A porter pushes the robot with this loop, which folds forward onto its top when not in use; 800 a year. Datum: the hinge axis with the loop folded, y forward, z up.

The hinges are at x ±162. Each ends in a round plug, 31.6 mm across, that starts at y 36 and points forward, with 5 mm cross pins along x at y 48 and 66. A screen housing stands between the legs, from y 203 to 389, up to z 40. At z 0 it is 275 mm wide. The body's top is at z -22. Don't reach past the bumper at y 448, or above z 138.

A foam sleeve of 41 mm outside diameter goes over the part that is gripped, and fingers must fit round it. The grip takes 150 N, and only the right hinge latches, so one leg may carry it all.

The plugs call for a bore of 32 mm, so I take 35 × 1.5 mm steel tube, bent to one loop and powder coated. At the outer pin one leg may see 150 × 357 mm = 53.6 N m. With a section modulus of 1,268 mm³ that is 42 MPa, far below the 235 MPa yield of S235.

Straight legs would leave only 4 mm between sleeve and screen housing. So each leg kinks outward by 16 mm, which makes about 20 mm. The same kink lifts it by 22 mm, and fingers get 23 mm between the sleeve and the body's top.

The front bar's centre is at y 423. The sleeve then clears the housing by at least 13 mm and stays 4 mm behind the bumper's front.

All six bends have a 64 mm radius, so one tool makes them. That is under twice the diameter, and the thin wall needs a mandrel. The 5 mm pin holes run sideways, near the neutral axis of the push, where they weaken the tube least.

The part in FreeCAD (millimetres):

```python
"""Handle, folded, in the robot's coordinates: the hinge axis lies at y 215, z 612; y runs rearward and z up."""

import math
import FreeCAD as App
import Part
from FreeCAD import Vector

SIDES = (-1, 1)

HINGE_X, HINGE_Y, HINGE_Z = 162, 215, 612
HANDLE_D = 35
HANDLE_WALL = 1.5
HANDLE_R = 64
HANDLE_ROOT, HANDLE_KINK, HANDLE_RUN, HANDLE_RISE, HANDLE_SPLAY, HANDLE_FRONT = 179, 90, 125, 22, 16, -208
LINK_PINS = (48, 66)
HANDLE_LEG = [(HINGE_X, HANDLE_ROOT, HINGE_Z), (HINGE_X, HANDLE_KINK, HINGE_Z), (HINGE_X + HANDLE_SPLAY, HANDLE_KINK - HANDLE_RUN, HINGE_Z + HANDLE_RISE), (HINGE_X + HANDLE_SPLAY, HANDLE_FRONT, HINGE_Z + HANDLE_RISE)]
HANDLE_PATH = HANDLE_LEG + [(-x, y, z) for x, y, z in HANDLE_LEG[::-1]]
HANDLE_PINS = [(s * HINGE_X, HINGE_Y - u, HINGE_Z) for s in SIDES for u in LINK_PINS]


def pipe(points, radius, outer, inner):
    """A tube along straights through the points, bent to a radius at each corner."""
    points, edges = [Vector(*p) for p in points], []
    at = points[0]
    for before, corner, after in zip(points, points[1:], points[2:]):
        a, b = (corner - before).normalize(), (after - corner).normalize()
        half = a.getAngle(b) / 2
        reach = radius * math.tan(half)
        start, end = corner - a * reach, corner + b * reach
        middle = corner + (b - a).normalize() * (radius / math.cos(half) - radius)
        edges += [Part.makeLine(at, start), Part.Arc(start, middle, end).toShape()]
        at = end
    path = Part.Wire(edges + [Part.makeLine(at, points[-1])])
    way = points[1] - points[0]
    rod, bore = [path.makePipeShell([Part.Wire(Part.makeCircle(d / 2, points[0], way))], True, False) for d in (outer, inner)]
    return rod.cut(bore)


handle = pipe(HANDLE_PATH, HANDLE_R, HANDLE_D, HANDLE_D - 2 * HANDLE_WALL)
handle = handle.cut([Part.makeCylinder(5 / 2, HANDLE_D + 2, Vector(x - HANDLE_D / 2 - 1, y, z), Vector(1, 0, 0)) for x, y, z in HANDLE_PINS])

result = handle
Part.show(result)
```
